A sprung lever in a spoke tension meter bends the spoke through this post. Datum is the lever's front face.

The lever is 3 mm aluminium with a 5 mm reamed hole for the post. An 8 mm bush hole lies 9.5 mm away, centre to centre, so the web between them is only 3 mm. Behind the lever, 2.7 mm is free before a spring coil.

In front, the post passes through a 10 mm wide window in a fixed plate, which lies from 1.1 to 4.1 mm. The spoke touches the post anywhere from 8.6 to 15.1 mm and pushes sideways with up to 90 N. The post must not touch the window. Wet hands and oil are normal. Quantity: 3,000 a year.

Riveting would swell the 3 mm web beside the bush, so the post is screwed on from behind. It is turned from stainless 304, with spigot, shoulder and thread made in one chucking so that they run true.

The pin is 7.5 mm across, which leaves 1.25 mm on each side in the window, and 15.1 mm long to cover the whole contact zone. The 4.98 mm spigot locates it. At 2.7 mm the spigot ends 0.3 mm inside the lever, so the screw clamps the plate and not the spigot.

The M3 thread is 6 mm deep in a 7.5 mm drilling. Tightened to 1 N m, the screw pulls about 1,700 N. Over the shoulder's 3.75 mm radius that holds 6 N m, against 90 N x 15.1 mm = 1.4 N m from the spoke.

The part in OpenSCAD (millimetres):

```openscad
// Moving post.

$fn = 96;

PLATE = 3;
EDGE = 0.3;
RIVET_PROUD = 0.1;
M3 = 3;
M3_CORE = 2.5;
SPIGOT_PLAY = 0.02;
FLANGE_T = 1;
PLATE_GAP = FLANGE_T + RIVET_PROUD;
POST_H = 11;
MOVING_D = 7.5;
MOVING_L = PLATE_GAP + PLATE + POST_H;
POST_HOLE = 5;
POST_SPIGOT_L = 2.7;
POST_TAP_L = 6;
POST_DRILL_L = 7.5;

eps = 0.01;

// A rod that stands on z = 0, with a chamfered top end.
module rod(d, l) {
    rotate_extrude()
        polygon([
            [0, 0],
            [d / 2, 0],
            [d / 2, l - EDGE],
            [d / 2 - EDGE, l],
            [0, l]
        ]);
}

module post() {
    difference() {
        union() {
            // A chamfered top end.
            rod(MOVING_D, MOVING_L);

            // A shank under a shoulder at z = 0, with a lead-in.
            translate([0, 0, eps])
                mirror([0, 0, 1])
                    rod(POST_HOLE - SPIGOT_PLAY, POST_SPIGOT_L + eps);
        }

        // A threaded hole from below, with its core drilled deeper.
        translate([0, 0, -POST_SPIGOT_L - eps]) {
            cylinder(d = M3, h = POST_TAP_L + eps);
            cylinder(d = M3_CORE, h = POST_DRILL_L + eps);
        }
    }
}

post();
```
